Please draw the small part that keeps the stem seal in place in our spray gun's air valve. The valve sleeve is open at the front. From its front face inward it has an M8 x 0.75 thread 4.8 mm deep, then a flat shoulder at 6 mm, then a 5.5 mm bore that ends at 8.4 mm. The 5.3 mm hole from which it is reamed runs on to a flat floor at 8.9 mm, and a 3.1 mm hole behind that guides the stem. A 3 x 1.5 mm O-ring sits at the bottom of the 5.5 mm bore, round a 3 mm stem that slides up to 11.3 mm. At rest the stem stands 16.9 mm out of the sleeve's front. The sleeve is screwed into the gun with glue on its thread. With the trigger off, it takes a 14 mm spanner, and once it is out of the gun the stem draws out of its back.

The O-ring needs 1.6 mm of length, however hard the part is tightened. Air at 4 bar pushes on the ring, about 7 N. Users will change the O-ring themselves with ordinary tools. 20,000 a year.

Seven newtons is nothing for a thread, so what shapes this part is the O-ring's room and the user's screwdriver. It is a threaded brass plug, turned from bar and slotted on the mill.

A shoulder 6 mm behind the front lands on the sleeve's own shoulder. Ahead of the O-ring a 5.4 mm nose goes 0.8 mm further in, so 8.4 - 6.8 = 1.6 mm of the 5.5 mm bore always remains for the ring, whatever the torque. The 5.3 mm hole adds 0.5 mm behind it. With the shoulder home, the front face lies flush with the sleeve.

The M8 x 0.75 thread is about 3 mm long, four turns. A slot 1.5 mm wide and 1 mm deep takes a flat screwdriver up to 7 mm wide, but only with the stem out, as the stem stands in the blade's way. For a new O-ring the user therefore unscrews the sleeve from the gun and draws the stem out of its back before turning the plug. The glue on the sleeve's thread must therefore be a medium-strength threadlocker, which a spanner breaks loose, with a fresh drop when the sleeve goes back; a permanent grade would keep the user from the O-ring. The bore is 3.2 mm, so the stem slides clear of it and is guided by the sleeve.

The model, in OpenSCAD:

```openscad
// Gland.

$fn = 96;

M8_FINE = [8, 0.75];  // diameter and pitch
GLAND_L = 6;
GLAND_BORE = 5.5;
STEM_D = 3;
// screws down onto a shoulder, and out for a new O-ring
GLAND = [
    [GLAND_BORE - 0.1, -GLAND_L - 0.8],
    [GLAND_BORE - 0.1, -GLAND_L],
    [6.9, -GLAND_L],
    [6.9, -4.1],
    [M8_FINE[0], -3.55],
    [M8_FINE[0], -0.4],
    [7.2, 0]
];
DRIVER_SLOT = [1.5, 1];  // width and depth, in the gland's face

eps = 0.01;

module gland() {
    bottom = GLAND[0][1];
    top = GLAND[len(GLAND) - 1][1];

    difference() {
        rotate_extrude()
            polygon([
                [0, bottom],
                for (p = GLAND) [p[0] / 2, p[1]],
                [0, top]
            ]);

        translate([0, 0, bottom - eps])
            cylinder(d = STEM_D + 0.2, h = top - bottom + 2 * eps);

        translate([-10, -DRIVER_SLOT[0] / 2, top - DRIVER_SLOT[1]])
            cube([20, DRIVER_SLOT[0], DRIVER_SLOT[1] + eps]);
    }
}

gland();
```
